Twelve of these hang from one bar in a pipette, 96,000 a year, and each must displace 20 µL of air in 10 mm of travel, within 0.4 µL, by sliding through a fixed rubber lip of 1.4 mm free bore. The bar has a 1.8 mm hole for each, with a counterbore of 3.2 mm diameter and 0.85 mm depth, and a flat spring finger across its top that must be lifted 0.15 mm. Measured down from the bar's top, the lip lies at 47.75 mm when the bar is highest, and the cylinder's bore, at least 1.9 mm wide, ends at 51.1 mm when it is lowest; the piston must follow its seal sideways by 0.1 mm, and meets water and ethanol vapour.

Twenty microlitres in 10 mm needs 2 mm² of area, which a diameter of 1.6 mm gives. An error of 0.01 mm in that diameter would change the dose by 2 × 0.01 / 1.6 × 20 = 0.25 µL, more than half of what is allowed. So the shank is ground after heading, and polished for the rubber lip.

The shank is 49 mm long and its tip lies 49.85 mm below the bar's top. It stays 2.1 mm past the lip at the highest point and 1.25 mm short of the bore's end at the lowest. The tip tapers to 1.1 mm over 0.6 mm, so it enters the 1.4 mm lip without cutting it.

The head is 3 mm across and can shift 0.1 mm each way in its counterbore. It is 1 mm high, which lifts the finger by 0.15 mm. Its top is coned to a flat of 0.9 mm, so that the finger presses near the axis and doesn't tip the piston.

Cold heading forms the head without cutting the whole shank from thicker bar. 316 resists the vapours.

CAD program (OpenSCAD, mm):

```openscad
// Piston. Its origin is under the head, on the counterbore's floor, 0.85 mm below the bar's top.

$fn = 96;

PISTON_D = 1.6;
PISTON_L = 49;
PISTON_HEAD_D = 3;
PISTON_HEAD_H = 1;

// Revolves an outline of (radius, z) about Z.
module spun(points) {
    rotate_extrude() polygon(points);
}

// The outline of a ground pin that points down from z = 0 and ends in a lead-in.
function shank(d, length) = [
    [0, -length],
    [d / 2 - 0.25, -length],
    [d / 2, 0.6 - length],
    [d / 2, 0]
];

PISTON = concat(shank(PISTON_D, PISTON_L), [
    [PISTON_HEAD_D / 2, 0],
    [PISTON_HEAD_D / 2, PISTON_HEAD_H - 0.35],
    [PISTON_HEAD_D / 2 - 1.05, PISTON_HEAD_H],
    [0, PISTON_HEAD_H]
]);

spun(PISTON);
```
